The coils of a nine-tooth motor turn round the ends of its steel stack. This piece keeps them off the steel and in place, at both ends of each motor.

- Stack: 28 mm bore; teeth 4.6 mm wide with parallel sides; slots from 15.1 to 23.2 mm from the axis, with 2.2 mm mouths.
- Film liners stand 1 mm out of every slot and must pass through this piece.
- Coils of 0.6 mm wire rise 3.1 mm from the steel at 15.9 mm from the axis, and 5.2 mm at 21.7 mm.
- The rotor, 27 mm across, turns inside and sticks out past the stack.
- The room round it is 49.6 mm across.
- Wound by needle through the slot mouths, then varnished; up to about 120 °C.
- 20,000 a year.

Wire tension presses on this piece at 120 °C, so it is moulded in glass-filled PA6, in a flame-retardant grade. One mould makes both ends, since the same shape fits either when turned over. Straight upright walls, up to 4 mm high, would drag in the mould, so the guards, slots, bore and outside have 0.5° of draft, and the plastic narrows toward the guards' tips. The sizes given here are those at the steel; each guard loses about 0.06 mm of thickness at its tip.

A 1 mm cheek covers the stack's end. Its nine slots match those in the steel, so the liners' ends stand inside them and close the path from wire to steel. Over each tooth the cheek is as wide as the tooth, 4.6 mm, and takes no slot room.

Two guards, 1 mm thick and 3 mm high, hold the coils radially. The inner one is higher than the 2.1 mm of wire beside it, which keeps loose turns away from the rotor. It is broken by 2.4 mm gaps for the needle. The piece starts at 28.5 mm, just behind the bore, and ends at 49.2 mm, inside its room.

CAD program (CadQuery, mm):

```python
"""Slot insulator. A cheek on the stack's end, which sits over the nine liners, with guards for the coil ends."""

from math import cos, radians, tan
import cadquery as cq

DRAFT = 1
TEETH, BORE_D, TOOTH_W = 9, 28, 4.6
SLOT_FRONT, SLOT_BACK, SLOT_CORNER, LINER_MOUTH = 15.1, 23.2, 0.8, 2.4
CHEEK_T = 1
CHEEK_D = 49.2
GUARD_H = 3
GUARD_T = 1


def slope(length, angle=DRAFT):
    return length * tan(radians(angle))


def turned(*profile):
    """A solid of revolution about z through (radius, z) points."""
    return cq.Workplane("XZ").polyline(profile).close().revolve(360, (0, 0), (0, 1))


def patch(x0, y0, x1, y1):
    """A rectangle from corner to corner."""
    return cq.Workplane("XY").center((x0 + x1) / 2, (y0 + y1) / 2).rect(abs(x1 - x0), abs(y1 - y0))


def slot_half_width(x):
    """Of a winding slot, x from the axis, between two parallel-sided teeth."""
    return slope(x, 180 / TEETH) - TOOTH_W / 2 / cos(radians(180 / TEETH))


def slot_outline():
    """One winding slot about the x axis."""
    side = [(x, slot_half_width(x)) for x in (SLOT_BACK, SLOT_FRONT)]
    points = side + [(x, -y) for x, y in reversed(side)]
    return cq.Sketch().polygon(points + points[:1]).vertices().fillet(SLOT_CORNER)


inner, outer, top = BORE_D / 2 + 0.25, CHEEK_D / 2, CHEEK_T + GUARD_H
lean, guard_lean = slope(top, DRAFT / 2), slope(GUARD_H, DRAFT / 2)

# cheek and guards: the plastic narrows toward the guards' tips, to leave the mould
part = turned((inner, 0), (outer, 0), (outer - lean, top), (outer - GUARD_T + guard_lean, top), (outer - GUARD_T, CHEEK_T),
              (inner + GUARD_T, CHEEK_T), (inner + GUARD_T - guard_lean, top), (inner + lean, top))
part = part.edges("%CIRCLE").edges("<<Z[1]").fillet(0.3)

# the slots match the steel's at z = 0, and widen from there
slot = cq.Workplane("XY").placeSketch(slot_outline()).extrude(top, taper=-DRAFT / 2)
mouth = patch(BORE_D / 2 - 1, -LINER_MOUTH / 2, SLOT_FRONT + 2, LINER_MOUTH / 2).extrude(top, taper=-DRAFT / 2)
slot = slot.union(mouth)
for i in range(TEETH):
    part = part.cut(slot.rotate((0, 0, 0), (0, 0, 1), (180 + 360 * i) / TEETH))

result = part
```
